- Ties the front and rear arm on one side of a quadcopter, so that a knock on a motor does not swing an arm about its root.
- Lies flat on both arms, whose tops are level. M3 bolts, measured in mm from the front arm's outer bolt with y toward the tail: (0, 0) and (-6.1, 5.1) on the front arm; (-7.5, 198.0) and (-12.8, 192.1) on the rear arm.
- A 50 N knock at the front motor pulls or pushes it with up to 100 N. The arms can bear the push without its help.
- The arms also bend up and down by different amounts, and it must follow.
- It lies in the propellers' downwash, so it should block little air.
- 6,000 a year, for left and right alike.

The pull is small, so a thin strip will do: 7 mm wide and 2 mm thick. 100 N on 14 mm² is 7 MPa, and across a bolt hole, with 10.4 mm² left, it is just under 10 MPa. Phenolic laminate carries that easily and is cheap to rout. Being flat, the strip can be turned over for the other side.

At 2 mm it bends easily as the arms rise, and at 7 mm it hides little of the wash. The price is push: over the 187 mm between its inner bolts it bows at about 40 N. It then springs back, and the arms take the rest.

Each end is a rounded pad of 4.2 mm radius round both bolts, which leaves 2.6 mm of material beside each hole. The strip runs into the pads with 1.6 mm radii. Partway along there is an eye of 6 mm radius with a 4 mm hole.

CAD program (CadQuery, mm):

```python
"""Side brace. Origin at the eye."""

import math
import cadquery as cq

WHEELBASE = 435
MOTOR_AT = WHEELBASE / 2 / math.sqrt(2)
BRACE_T = 2
M3_CLEAR = 3.2
FRONT_SWEEP, REAR_SWEEP = -40, 48
FRONT_LUG_X = -59
REAR_LUG_X = -80
LUG_PITCH = 8
LUG_Y = 8.5
BRACE_W, BRACE_END_R, BRACE_EYE_Y, BRACE_EYE_R, BRACE_EYE_HOLE = 7, 4.2, -21, 6, 4


def arm_place(sweep, side=1):
    """An arm's frame on the floor: origin under its motor, x outward."""
    return cq.Location(
        (side * MOTOR_AT, math.copysign(MOTOR_AT, sweep), 0), (0, 0, 1), 90 + side * (sweep - 90)
    )


def lug_x(sweep):
    return FRONT_LUG_X if sweep < 0 else REAR_LUG_X


def lug_holes(sweep):
    """The two brace screws of an arm, in its own coordinates."""
    return [(lug_x(sweep) - k * LUG_PITCH, -math.copysign(LUG_Y, sweep)) for k in (0, 1)]


def brace_holes(sweep):
    return [
        cq.Vector(*(arm_place(sweep) * cq.Location((x, y, 0))).toTuple()[0])
        for x, y in lug_holes(sweep)
    ]


def brace_eye():
    front, rear = [(a + b) * 0.5 for a, b in map(brace_holes, (FRONT_SWEEP, REAR_SWEEP))]
    return front + (rear - front) * ((BRACE_EYE_Y - front.y) / (rear.y - front.y))


def slot(a, b, width):
    """A round-ended bar from a to b."""
    middle, span = (a + b) * 0.5, b - a
    return (
        cq.Workplane("XY")
        .center(middle.x, middle.y)
        .slot2D(span.Length + width, width, math.degrees(math.atan2(span.y, span.x)))
        .extrude(BRACE_T)
    )


ends = [[hole - brace_eye() for hole in brace_holes(sweep)] for sweep in (FRONT_SWEEP, REAR_SWEEP)]
front, rear = [(a + b) * 0.5 for a, b in ends]
along = (rear - front).normalized()

brace = slot(front, rear, BRACE_W)
for a, b in ends:
    brace = brace.union(slot(a, b, 2 * BRACE_END_R))
brace = brace.union(cq.Workplane("XY").circle(BRACE_EYE_R).extrude(BRACE_T))

# the corners at both ends of the strip's straight sides
brace = (
    brace.edges("|Z")
    .filter(lambda e: abs(abs(along.cross(e.Center()).z) - BRACE_W / 2) < 1e-3)
    .fillet(1.6)
)

brace = brace.cut(cq.Workplane("XY").circle(BRACE_EYE_HOLE / 2).extrude(BRACE_T))
brace = brace.cut(
    cq.Workplane("XY")
    .pushPoints([(p.x, p.y) for end in ends for p in end])
    .circle(M3_CLEAR / 2)
    .extrude(BRACE_T)
)

result = brace
```
